A drive screw in a linear stage is held endways by two bearings, and their inner rings must be clamped solid against its shoulder. This part does the clamping and must then stay put through years of reversing.

The screw has an M12 x 1 thread there. The part bears on a collar 15.6 in outside diameter. From the collar's face to the hub of a coupling, which is pushed up against the part's other side, is 6 mm. Round the axis there is 25 mm of room down to the machine's bed.

Clamping force: about 3.3 kN. Thrust in service: up to 1,020 N. The fitter has an ordinary open spanner, and the thread must not be damaged by whatever secures the part, since bearings get changed. Indoors, lightly greased. Yearly need: 1,200.

The 6 mm between collar and coupling allows six turns of M12 x 1 and no second nut, so locking has to come from the side.

I make the nut square, 19 across flats, with its corners turned to 22. A flat leaves only 3.5 mm of metal outside the thread, but a corner leaves 5. That is just enough for an M3 set screw 4 long with a 1 mm brass tip, which grips the thread without burring it. The flats take a 19 mm spanner.

For 3.3 kN the nut needs 0.2 × 3,300 × 0.012 = 8 N m. That is over three times the stall thrust, so the rings stay clamped.

It is turned from 11SMnPb30 bar. Thread and bearing face are cut in one chucking, so that the face pulls up square and doesn't bend the screw. The flats are milled while it is still on the bar, and the nut is blackened.

The model, in CadQuery:

```python
"""Locknut. Square M12 x 1 bearing nut, six turns long, with a set screw in one corner."""

import cadquery as cq

LEAD_IN = 0.3
FIXED_BEARING = (12, 24, 6)  # a matched pair of angular contact 7901, back to back and ring to ring
LOCKNUT_D = 22
LOCKNUT_FLATS = 19
LOCKNUT_L = 6


def ring(outside, bore, length, edge=0.0):
    """A plain ring on z = 0, its four edges chamfered."""
    body = cq.Workplane("XY").circle(outside / 2).circle(bore / 2).extrude(length)
    if edge:
        body = body.edges("%CIRCLE").chamfer(edge)
    return body


blank = ring(LOCKNUT_D, FIXED_BEARING[0], LOCKNUT_L, LEAD_IN)
square = (
    cq.Workplane("XY")
    .rect(LOCKNUT_FLATS, LOCKNUT_FLATS)
    .extrude(LOCKNUT_L)
    .rotate((0, 0, 0), (0, 0, 1), 45)
)
set_screw = cq.Workplane("YZ").center(0, LOCKNUT_L / 2).circle(3 / 2).extrude(LOCKNUT_D)
nut = blank.intersect(square).cut(set_screw)

result = nut
```
